Main body of a small pneumatic gripper. Datum: middle of its underside; x along the jaw travel, z up.

- Lower block, 70 × 28 mm: M4 screws at x ±4.5, y −3.5 and 7; 3 mm dowels at x ±9, y 10.5, standing up 5.
- Two 20 mm pistons at x ±21, rods 5.95; closing air above them from one M5 port in front.
- Rod bushes 10 × 5.5, lower faces at z 10; 6 × 1.5 O-rings above them.
- Guide post 3 × 36 on the z axis, from z 0; side thrust 400 N.
- Yoke 50 × 6.4, working from z 21.5 up.
- End plates stand at z 21 against x ±30: M4 at y ±8, z 26.5; keys 7.93 wide, 2 deep.
- Side plates against y ±13: M3 at x ±19, z 29.
- Jaw lugs sweep x ±14.1 down to z 26.5; jaw undersides at z 32.3.
- 7 bar; dry workshop; 200 a year.

Pressure, threads and low mass all point to 6061 aluminium. At 200 a year I mill it from flat bar and hard anodise and hone the bores.

Each cylinder is stepped and cut from below, so bore, bush seat and seal gland share one set-up. The bore stops at 10.7 mm. The bush then stands out 0.7 mm, and air can spread above the piston when it rests there. The 8.4 mm gland squeezes the O-ring by 18 %.

Above the deck at z 21, four pillars of 15 × 9 mm rise to z 32, just under the jaws. The 30 mm gap across lets the jaw lugs through. The 8 mm gap along takes yoke and keys.

The post is gripped only in the top 10 mm, next to its load, and the hole is relieved to 3.2 mm below. One dowel enters a hole and the other a slot, which takes up pitch error. A 3 mm gallery drilled end to end links the port to both cylinders.

CAD program (CadQuery, mm):

```python
"""Upper block. Holds both cylinders and the closing air; its boss carries the frame. Origin: middle of the seam face."""

from math import radians, tan
import cadquery as cq

LENGTH, WIDTH = 70, 28
SEAM_Z = 14  # heights named _Z, and the port's, are above the lower block's base, 14 under the origin
DECK_Z = 35
EDGE = 0.3  # edge break
LEAD = 0.3  # lead-in of holes and shafts
DRILL_POINT = 118
PITCH = {2.5: 0.45, 3: 0.5, 4: 0.7, 5: 0.8}  # ISO 261 coarse threads
TAP_ROOM = {2.5: 1, 3: 1, 4: 1.2, 5: 1.5}  # core hole beyond the thread
REAM_STOCK, REAM_ROOM = 0.2, 1  # drilled hole under a reamed one: narrower, deeper
PIN_PRESS, PIN_SLIP = 0.01, 0.02  # reamers under and over the size of an m6 pin; these holes are masked for anodising
STROKE = 4  # of each jaw
CAM_ANGLE = 45  # slots to the piston axis
LIFT = round(STROKE / tan(radians(CAM_ANGLE)), 2)
BORE_X, BORE_D, BORE_DEPTH = 21, 20, 10.7
BORE_LEAD, BORE_LEAD_ANGLE = 1, 30
PISTON_H = 5
PAD_H = 1
ROD_BUSH_D = 10
ROD_BUSH_L = 5.5
GLAND_D, GLAND_H, STEM_HOLE_D = 8.4, 2, 6.2
ROD_BUSH_Z = SEAM_Z + PAD_H + PISTON_H + LIFT  # its lower face is the opening stop
GLAND_Z = ROD_BUSH_Z + ROD_BUSH_L  # the seal lies more than a stroke under the deck: rod that was outside never reaches it
PORT_M, PORT_THREAD = 5, 5  # M5 x 0.8 ports for the 4 mm studs of ISO 16030
UPPER_PORT = (18.5, 29)
GALLERY_Y = -10
UPPER_GALLERY_Z = 31.5
GALLERY_D, GALLERY_BALL = 3, 3.175  # drilled from both ends and shut by 1/8 inch balls
CROSS_X, CROSS_D, CROSS_BALL = 27, 1.5, 2.03  # 0.08 inch balls in 2 H7 seats
FEED_Y, FEED_OVER = -4.5, 0.8  # upright holes into the cylinders
BALL_PRESS = 0.03
GALLERY_SEAT, CROSS_SEAT = 2.2, 1.7  # depths of the reamed ball seats
BODY_SCREWS = [(x, y) for y in (-3.5, 7) for x in (-4.5, 4.5)]
BODY_THREAD = 11.5
DOWEL_X, DOWEL_Y, DOWEL_D, DOWEL_L = 9, 10.5, 3, 10
DOWEL_ROOM, DOWEL_FLOAT = 0.5, 1  # the right dowel enters a slot, which takes up the error in pitch
END_T = 5
SIDE_T = 1
SIDE_SCREW_X, SIDE_SCREW_Z = 19, 43
END_SCREW_Y = 8
END_SCREW_Z = 40.5
END_THREAD = 7.5
BOSS_L, BOSS_W, BOSS_Z = LENGTH - 2 * END_T, WIDTH - 2 * SIDE_T, 46
WELL_W = 8  # lengthwise gap, for the yoke and the keys of the end plates
WINDOW_L = 30  # crosswise gap, for the jaws' lugs; through it the deck drains under the side plates
PILLAR_L, PILLAR_W = (BOSS_L - WINDOW_L) / 2, (BOSS_W - WELL_W) / 2
PILLARS = [(s * (BOSS_L - PILLAR_L) / 2, t * (BOSS_W - PILLAR_W) / 2) for s in (-1, 1) for t in (-1, 1)]
POST_D = 3
POST_SEAT = 10
POST_RELIEF_D = 3.2
SIDES = (-1, 1)
UP = (0, 0, 1)
DOWN = (0, 0, -1)
FRONT = (0, -1, 0)
LEFT = (-1, 0, 0)


def cut_holes(body, way, points, hole):
    """Cut the hole at each point of a face that looks that way."""
    for point in points:
        place = cq.Plane(origin=point, normal=way).location
        body = body.cut(cq.Workplane(obj=hole.val().moved(place)))
    return body


def point_length(d):
    return d / 2 / tan(radians(DRILL_POINT / 2))


def cone(mouth_r, end_r, depth, z=0):
    """A cone that runs down from height z."""
    return cq.Workplane(obj=cq.Solid.makeCone(mouth_r, end_r, depth, cq.Vector(0, 0, z), cq.Vector(0, 0, -1)))


def flat_hole(d, depth, lead=0):
    hole = cq.Workplane("XY").circle(d / 2).extrude(-depth)
    if lead:
        hole = hole.union(cone(d / 2 + lead, d / 2, lead))
    return hole


def drilled_hole(d, depth):
    return flat_hole(d, depth).union(cone(d / 2, 0, point_length(d), -depth))


def tapped_hole(m, depth, lead=0):
    return drilled_hole(m - PITCH[m], depth + TAP_ROOM[m]).union(flat_hole(m, depth, lead))


def reamed_hole(d, depth):
    return drilled_hole(round(d) - REAM_STOCK, depth + REAM_ROOM).union(flat_hole(d, depth, LEAD))


def milled_slot(body, point, run, width, depth):
    """A round-ended slot with a lead-in, along the x axis, up from its mouth."""
    slot = cq.Workplane("XY", origin=point).slot2D(run + width, width).extrude(depth)
    lead_in = (
        cq.Workplane("XY", origin=point)
        .slot2D(run + width + 2 * LEAD, width + 2 * LEAD)
        .extrude(LEAD, taper=45)
    )
    return body.cut(slot).cut(lead_in)


def air_ways(body, port_x, port_z, gallery_z):
    """A port, the gallery that it breaks into, and a cross hole toward each cylinder."""
    body = cut_holes(body, LEFT, [(-LENGTH / 2, GALLERY_Y, gallery_z)], flat_hole(GALLERY_D, LENGTH))
    for s in SIDES:
        ball_seat = flat_hole(GALLERY_BALL - BALL_PRESS, GALLERY_SEAT)
        body = cut_holes(body, (s, 0, 0), [(s * LENGTH / 2, GALLERY_Y, gallery_z)], ball_seat)
    crosses = [(s * CROSS_X, -WIDTH / 2, gallery_z) for s in SIDES]
    body = cut_holes(body, FRONT, crosses, drilled_hole(CROSS_D, WIDTH / 2 + FEED_Y + FEED_OVER))
    body = cut_holes(body, FRONT, crosses, flat_hole(CROSS_BALL - BALL_PRESS, CROSS_SEAT))
    return cut_holes(body, FRONT, [(port_x, -WIDTH / 2, port_z)], tapped_hole(PORT_M, PORT_THREAD, LEAD))


deck, top = DECK_Z - SEAM_Z, BOSS_Z - SEAM_Z
block = (
    cq.Workplane("XY")
    .box(LENGTH, WIDTH, deck, centered=(True, True, False))
    .edges("|Z")
    .chamfer(EDGE)
    .faces("|Z")
    .edges()
    .chamfer(EDGE)
)

# Pillars of the boss
pillars = (
    cq.Workplane("XY", origin=(0, 0, deck))
    .pushPoints(PILLARS)
    .rect(PILLAR_L, PILLAR_W)
    .extrude(top - deck)
    .edges("|Z")
    .chamfer(LEAD)
)
block = block.union(pillars)

# Seat of the guide post, relieved below
block = cut_holes(block, UP, [(0, 0, deck)], flat_hole(POST_D - PIN_PRESS, deck, LEAD))
block = cut_holes(block, DOWN, [(0, 0, 0)], drilled_hole(POST_RELIEF_D, deck - POST_SEAT))

# Cylinders: bore, bush seat, seal gland and rod hole
bores = [(s * BORE_X, 0, 0) for s in SIDES]
bore_lead = cone(BORE_D / 2 + BORE_LEAD * tan(radians(BORE_LEAD_ANGLE)), BORE_D / 2, BORE_LEAD)
block = cut_holes(block, DOWN, bores, flat_hole(BORE_D, BORE_DEPTH))
block = cut_holes(block, DOWN, bores, bore_lead)
block = cut_holes(block, DOWN, bores, flat_hole(STEM_HOLE_D, deck))
block = cut_holes(
    block,
    DOWN,
    [(s * BORE_X, 0, BORE_DEPTH) for s in SIDES],
    flat_hole(ROD_BUSH_D, GLAND_Z - SEAM_Z - BORE_DEPTH, LEAD),
)
block = cut_holes(
    block,
    DOWN,
    [(s * BORE_X, 0, GLAND_Z - SEAM_Z) for s in SIDES],
    flat_hole(GLAND_D, GLAND_H, LEAD),
)
block = air_ways(block, UPPER_PORT[0], UPPER_PORT[1] - SEAM_Z, UPPER_GALLERY_Z - SEAM_Z)

# Air feeds, dowels and body screws
block = cut_holes(
    block,
    DOWN,
    [(s * CROSS_X, FEED_Y, 0) for s in SIDES],
    drilled_hole(CROSS_D, UPPER_GALLERY_Z - SEAM_Z + FEED_OVER),
)
block = cut_holes(
    block,
    DOWN,
    [(-DOWEL_X, DOWEL_Y, 0)],
    reamed_hole(DOWEL_D + PIN_SLIP, DOWEL_L / 2 + DOWEL_ROOM),
)
block = milled_slot(
    block,
    (DOWEL_X, DOWEL_Y, 0),
    DOWEL_FLOAT,
    DOWEL_D + 2 * PIN_SLIP,
    DOWEL_L / 2 + DOWEL_ROOM,
)
block = cut_holes(block, DOWN, [(x, y, 0) for x, y in BODY_SCREWS], tapped_hole(4, BODY_THREAD))

# Threads for the end and side plates
for s in SIDES:
    end_screws = [(s * BOSS_L / 2, t * END_SCREW_Y, END_SCREW_Z - SEAM_Z) for t in SIDES]
    block = cut_holes(block, (s, 0, 0), end_screws, tapped_hole(4, END_THREAD))
    side_screws = [(t * SIDE_SCREW_X, s * BOSS_W / 2, SIDE_SCREW_Z - SEAM_Z) for t in SIDES]
    block = cut_holes(block, (0, s, 0), side_screws, flat_hole(3, BOSS_W / 2))

result = block
```
